- Holds the foot of a vertical slide to a horizontal 32 mm laminate tube, so that the slide can be set sideways and then locked.
- Datum: the tube's axis at the clamp's middle.
- The slide's flat back face is vertical, 45 mm in front of the axis. Two M6 screws come through it, 3 and 22 mm above the axis, and reach 16 mm beyond the face.
- Free tube: 22 mm to one side of the datum and 39 mm to the other. A wall stands 50 mm behind the axis.
- Load: 320 N downward at the front face. Braces higher up stop the slide from tipping.
- Sea water at 2 °C and 610 bar.
- Six needed a year.

A block that slides along the tube and is then pinched meets the need to set and lock. Acetal doesn't corrode and won't cut into the laminate. It is milled from solid, since six a year justify no tool.

The block is 36 mm wide, which fits the free tube with 4 mm to spare on the tight side. Its bore is the tube's 32 mm. A 1.5 mm slit runs from the bore out through the back, and an M6 bolt 25 mm behind the axis closes it. The bolt's thread is cut in the lower jaw, so no nut has to be held. The back ends at 36 mm, 14 mm short of the wall.

In front, two M6 threads 19 mm deep take the slide's screws. Over 16 mm of thread, 320 N presses with 320 / (2 × 6 × 16) = 1.7 MPa, which acetal carries easily.

The model, in build123d:

```python
"""Tube clamp."""

from collections import namedtuple
from math import radians, tan
from build123d import *

EAST = (1, 0, 0)
FRONT = (0, -1, 0)
UP = (0, 0, 1)
DOWN = (0, 0, -1)
PITCH = {3: 0.5, 4: 0.7, 5: 0.8, 6: 1, 8: 1.25}
CLEARANCE = {3: 3.4, 4: 4.5, 5: 5.5, 6: 6.6, 8: 9}
DRILL_POINT = 140
LEAD_IN = 0.5
Drilling = namedtuple("Drilling", "kind at out d depth open thread", defaults=(False, None))


def through(at, out, d, depth):
    return Drilling("through", at, out, d, depth, True)


def tapped(at, out, size, depth, pitch=None, open=False):
    pitch = pitch or PITCH[size]
    core = round((size - pitch) * 20) / 20
    return Drilling("tapped", at, out, core, depth if open else depth + 3 * pitch, open, (size, pitch, depth))


def facing(at, out, x=None):
    """The place at a point whose z axis points along out."""
    return Location(Plane(origin=at, x_dir=x, z_dir=out))


def bevelled(points):
    """Corners (r, z), or (r, z, chamfer), as a plain list of points."""
    result = []
    for k, (r, z, *size) in enumerate(points):
        if not size:
            result.append((r, z))
            continue
        for other in (points[k - 1], points[(k + 1) % len(points)]):
            step = Vector(other[0] - r, other[1] - z).normalized() * size[0]
            result.append((r + step.X, z + step.Y))
    return result


def half_section(points):
    with BuildSketch(Plane.XZ) as sketch:
        Polygon(*bevelled(points), align=None)
    return sketch.sketch


def outline(corners, plane=Plane.XY):
    """A face from corners (u, v), or (u, v, radius)."""
    with BuildSketch(plane) as sketch:
        Polygon(*[c[:2] for c in corners], align=None)
        for u, v, radius in (c for c in corners if len(c) == 3):
            fillet(sketch.vertices().sort_by_distance((u, v, 0))[0], radius)
    return sketch.sketch


def oblong(u0, v0, u1, v1, radius=0):
    return [(u, v, radius) if radius else (u, v) for u, v in ((u0, v0), (u1, v0), (u1, v1), (u0, v1))]


def hole_section(hole):
    r, depth = hole.d / 2, hole.depth
    point = r / tan(radians(DRILL_POINT / 2)) if hole.kind in ("blind", "tapped") and not hole.open else 0
    if hole.kind == "sink":
        return [(0, 0), (0, -r), (r, 0)]
    if hole.kind == "seat":
        return [(0, 0), (0, -depth), (r, -depth), (r, -LEAD_IN), (r + LEAD_IN, 0)]
    if hole.thread:
        size, _, length = hole.thread
        beyond = [(r, -depth), (r, -length)] if length < depth else []
        return [(0, 0), (0, -depth - point), *beyond, (size / 2, -length), (size / 2, 0)]
    return [(0, 0), (0, -depth - point), (r, -depth), (r, 0)]


def drill(holes):
    """Cuts the holes out of the piece that is being built."""
    for hole in holes:
        cutter = Solid.revolve(half_section(hole_section(hole)).face(), 360, Axis.Z)
        add(facing(hole.at, hole.out) * cutter, mode=Mode.SUBTRACT)


SILL_Z = 60  # height of the tube's axis, on the same scale as CLAMP_SCREW_Z
TUBE_D = 32
CROSS_Y = 290
SLIDE_Y = 225
BLOCK_FRONT = 20
TUBE_CLAMP_W = 36
CLAMP_SCREW_Z = (63, 82)
TUBE_CLAMP_FRONT, TUBE_CLAMP_BACK, TUBE_CLAMP_LOW, TUBE_CLAMP_HIGH = SLIDE_Y + BLOCK_FRONT - CROSS_Y, 36, -26, 31
SLIT, PINCH_Y = 1.5, 25
TUBE_CLAMP_OUTLINE = oblong(TUBE_CLAMP_FRONT, TUBE_CLAMP_LOW, TUBE_CLAMP_BACK, TUBE_CLAMP_HIGH)
TUBE_CLAMP_HOLES = [
    Drilling("seat", (TUBE_CLAMP_W / 2, 0, 0), EAST, TUBE_D, TUBE_CLAMP_W, True),
    through((0, PINCH_Y, TUBE_CLAMP_HIGH), UP, CLEARANCE[6], TUBE_CLAMP_HIGH),
    tapped((0, PINCH_Y, TUBE_CLAMP_LOW), DOWN, 6, -TUBE_CLAMP_LOW, open=True),
    *[tapped((0, TUBE_CLAMP_FRONT, z - SILL_Z), FRONT, 6, 19) for z in CLAMP_SCREW_Z]]

with BuildPart() as piece:
    extrude(outline(TUBE_CLAMP_OUTLINE, Plane.YZ), TUBE_CLAMP_W / 2, both=True)
    drill(TUBE_CLAMP_HOLES)
    extrude(outline(oblong(0, -SLIT / 2, TUBE_CLAMP_BACK, SLIT / 2), Plane.YZ), TUBE_CLAMP_W / 2, both=True, mode=Mode.SUBTRACT)

result = piece.part
```
